- Job: supports 24 fibre cables behind a rack panel and gives each its own place for a cable tie up to 3.6 mm wide.
- Datum: the panel's front face and lower edge, and its centre line.
- Arms: 1.52 mm steel, inner faces 437 mm apart, tails ending 150 mm deep. Each has two 3.6 mm holes, 125 and 141 mm deep and 7 mm high, for M3 x 5 screws driven from outside.
- Cables: leave the couplers 21.8 mm high at 17 mm pitch and pass over the bar. Keep everything nearer than 102 mm free for plugs.
- Load: 50 N down, spread along the length.
- The bar must bond electrically to the arms. Indoors; installers' hands and cable jackets touch it.
- Quantity: 3,000 a year.

A punched strip of 1.52 mm DC01, 34 mm wide, does the whole job. Each of 24 cut-outs leaves a T tongue: the tie lies on a neck 3 mm wide and 5.5 long, and the 8 mm head keeps it from sliding off. Punching face up puts the burrs below, away from the jackets.

The cut-outs leave only 22.5 mm of width. Flat, that would see 2,700 N·mm on 8.7 mm³, over 300 MPa. A flange along the rear edge, 12 mm high overall, lowers it to about 47 MPa.

Tabs at both ends fold down to meet the arms. Plain sheet holds three turns of M3, so drawn collars lengthen the thread to 2.8 mm, more than five turns. The bar is 0.2 mm short of each arm, which leaves room for two powder coats. Corner notches separate the tabs from the flange. The threads are masked, and toothed screws bond the bar.

The part in CadQuery (millimetres):

```python
"""Tie bar, drawn upside down. Upper face on z = 0; the end tabs and the rear flange point toward +z.

The origin lies on the panel's centre line, 133 mm behind its front face and 14 mm above its lower edge; y runs rearward.
"""

import math

import cadquery as cq

SHEET, BEND_R = 1.52, 1.5
BEND = SHEET + BEND_R
BODY_W = 440
PORTS = 24
BAR_SCREW_D = 3
BAR_SCREW_SPAN = 16
BAR_SCREW_Z = 7
BAR_PLAY = 0.2  # at each end, for the coats of tab and arm
BAR_L, BAR_W, BAR_TOP, TAB_H = BODY_W - 2 * (SHEET + BAR_PLAY), 34, 14, 12
COLLAR_BORE, COLLAR_H = 2.5, 1.3  # drawn collars that lengthen the M3 threads
NOTCH = 4  # corner reliefs between the end tabs and the rear flange
TIE_PITCH, TIE_FROM, TIE_W, TIE_L, TIE_R = 17.4, -1.5, 15, 11.5, 0.5
NECK_W, NECK_L, TEE_W, TEE_L = 3, 5.5, 8, 3


def fold_section(plane, height):
    """Section of a right-angle bend and its flange; the outer corner lies at the origin."""
    outer = BEND - BEND * math.sqrt(0.5)
    inner = BEND - BEND_R * math.sqrt(0.5)
    return (
        cq.Workplane(plane)
        .moveTo(BEND, 0)
        .threePointArc((outer, outer), (0, BEND))
        .lineTo(0, height)
        .lineTo(SHEET, height)
        .lineTo(SHEET, BEND)
        .threePointArc((inner, inner), (BEND, SHEET))
        .close()
    )


def tie_cutout():
    """Corners of one cut-out round a T tongue, the tongue's root on y = 0."""
    right = [(NECK_W / 2, 0), (TIE_W / 2, 0), (TIE_W / 2, TIE_L)]
    tongue = [(TEE_W / 2, NECK_L + TEE_L), (TEE_W / 2, NECK_L), (NECK_W / 2, NECK_L)]
    half = tongue + right
    return half + [(-x, y) for x, y in reversed(half)]


holes = [(side * BAR_SCREW_SPAN / 2, BAR_TOP - BAR_SCREW_Z) for side in (-1, 1)]
cutout = cq.Workplane("XY").polyline(tie_cutout()).close().extrude(SHEET).edges("|Z").fillet(TIE_R)
cutouts = (
    cq.Workplane("XY", origin=(0, TIE_FROM, 0))
    .rarray(TIE_PITCH, 1, PORTS, 1)
    .eachpoint(lambda loc: cutout.val().moved(loc))
)
notches = (
    cq.Workplane("XY", origin=(0, BAR_W / 2, 0))
    .rarray(BAR_L, 1, 2, 1)
    .rect(2 * NOTCH, 2 * NOTCH)
    .extrude(SHEET)
)
sheet = (
    cq.Workplane("XY", origin=(0, -BEND / 2, 0))
    .rect(BAR_L - 2 * BEND, BAR_W - BEND)
    .extrude(SHEET)
    .cut(notches)
    .cut(cutouts)
)

# stiffening flange behind the cut-outs
flange = fold_section(
    cq.Plane(origin=(0, BAR_W / 2, 0), xDir=(0, -1, 0), normal=(-1, 0, 0)), TAB_H
).extrude(BAR_L / 2 - NOTCH, both=True)

tab = fold_section(
    cq.Plane.named("XZ", origin=(-BAR_L / 2, -BAR_W / 2, 0)), TAB_H
).extrude(NOTCH - BAR_W)
collars = (
    cq.Workplane("YZ", origin=(-BAR_L / 2, 0, 0))
    .pushPoints(holes)
    .circle((COLLAR_BORE + SHEET) / 2)
    .extrude(SHEET + COLLAR_H)
)
tab = tab.union(collars)

screws = (
    cq.Workplane("YZ")
    .pushPoints(holes)
    .circle(BAR_SCREW_D / 2)
    .extrude(BAR_L / 2, both=True)
)

result = sheet.union(flange).union(tab).union(tab.mirror("YZ")).cut(screws)
```
